Room air enters a solvent bottle's filter through this upper half, which must spread it over a 25 mm membrane. The lower half is 27.2 mm across, with a recess 25.4 mm wide and 1.8 deep from the seam. The membrane lies on the recess's floor, 0.16 mm thick. Its rim is already sealed down outside a 23 mm opening, and needs a light hold there, about 0.04 mm of bite.

The two halves are joined once and must not leak. Nothing from the joining may reach the membrane's open area. Some labs add a drying tube, so the intake has to accept a standard male Luer lock (ISO 80369-7), tightened by hand to 100 N mm. Above the seam there is 19 mm of height. Conditions are 4 to 40 °C in a lab; 5,000 a year.

A ridge 0.5 wide, just outside the 23 mm opening, reaches 1.68 below the seam. The membrane's top is at 1.64, so it bites 0.04. Outside the ridge the spigot ends 0.25 higher, which leaves a pocket for melt. Melt may touch the membrane's sealed rim there, but the ridge keeps it off the open area.

The halves are PP and are welded ultrasonically. Near the seam the spigot is 0.2 a side larger than the recess over about 1 mm; this stock melts until the seam's faces meet and set the bite. Inside, the roof stands about 1.5 above the membrane at its edge and rises to the middle, so air reaches the whole area.

The intake is a female Luer, 4.29 at the mouth, 6% taper and 7.8 deep, with two lugs on a 6.2 hub. It ends 8.2 above the seam. Injection moulding suits this: the part stays on the core's Luer pin while two jaws form the hub under the lugs.

The model, in OpenSCAD:

```openscad
// Filter top.

$fn = 180;

LUER_TAPER = 0.06;
LUER_MOUTH = 4.29;
LUER_L = 7.8;
LUG_D = 7.78;
LUG_W = 3;
LUG_T = 1.2;
LUG_RAMP = 11;
WELD_STOCK = 0.2;
WELD_L = 1;
PILOT_TAPER = 0.3;  // the spigot's tapered end leads it in and leaves room for the melt
FILTER_D = 27.2;
TOP_T = 1.2;
FILTER_DRAFT = 4;
FILTER_CROWN = 0.5;
INLET_D = 6.2;
INLET_TOP = 8.2;
MEMBRANE_T = 0.16;
MEMBRANE_PINCH = 0.04;
// seat for a 25 mm filter disc
RECESS_D = 25.4;
RECESS_DEPTH = 1.8;
OPEN_D = 23;
// bears on the membrane's sealed rim and keeps the melt off the open area
RIDGE_W = 0.5;
RIDGE_H = 0.25;

eps = 0.05;

// Arc of radius r that rounds the corner between the points before and after it.
function fillet(before, corner, after, r, steps = 16) =
    let (
        u = (before - corner) / norm(before - corner),
        v = (after - corner) / norm(after - corner),
        half = acos(u * v) / 2,
        mid = (u + v) / norm(u + v),
        centre = corner + mid * r / sin(half),
        start = atan2(mid.y, mid.x),
        turn = sign(v.x * u.y - v.y * u.x)
    )
    [for (i = [0 : steps])
        let (a = start + turn * (90 - half) * (2 * i / steps - 1))
        centre - r * [cos(a), sin(a)]];

// Corners of a female Luer taper that opens upward, from the mouth down.
function female_luer(mouth) = [
    [LUER_MOUTH / 2, mouth],
    [(LUER_MOUTH - LUER_TAPER * LUER_L) / 2, mouth - LUER_L]
];

// Corners of a spigot as moulded, from its end at -length up to the seam.
function weld_spigot(socket_d, length) =
    let (r = socket_d / 2) [
        [r - PILOT_TAPER, -length],
        [r, -WELD_L - WELD_STOCK / 2],
        [r + WELD_STOCK, WELD_STOCK / 2 - WELD_L],
        [r + WELD_STOCK, 0]
    ];

// The two lugs of a female Luer lock; their undersides rise with the collar's thread.
module luer_lugs(hub_d, mouth) {
    half = LUG_W / 2;
    thin = LUG_T - LUG_W * tan(LUG_RAMP);
    difference() {
        intersection() {
            for (side = [0, 180])
                rotate([0, 0, side])
                    rotate([90, 0, 0])
                        linear_extrude(height = LUG_D)
                            polygon([[-half, mouth - LUG_T], [half, mouth - thin],
                                     [half, mouth], [-half, mouth]]);
            cylinder(d = LUG_D, h = 3 * mouth, center = true);
        }
        // the lugs root slightly inside the hub wall
        cylinder(r = hub_d / 2 - eps, h = 3 * mouth, center = true);
    }
}

pinch = MEMBRANE_T - MEMBRANE_PINCH - RECESS_DEPTH;
ridge_r = OPEN_D / 2 + RIDGE_W;
rim = [FILTER_D / 2, 0];
edge = [FILTER_D / 2 - TOP_T * tan(FILTER_DRAFT), TOP_T];
hub_root = [INLET_D / 2, TOP_T + FILTER_CROWN];
hub_top = [INLET_D / 2, INLET_TOP];

union() {
    rotate_extrude()
        polygon(concat(
            [[OPEN_D / 2, pinch], [ridge_r, pinch], [ridge_r, pinch + RIDGE_H]],
            weld_spigot(RECESS_D, -pinch - RIDGE_H),
            [rim],
            fillet(rim, edge, hub_root, 0.5),
            fillet(edge, hub_root, hub_top, 0.3),
            [hub_top],
            female_luer(INLET_TOP),
            [[OPEN_D / 2, INLET_TOP - LUER_L - FILTER_CROWN]]
        ));
    luer_lugs(INLET_D, INLET_TOP);
}
```
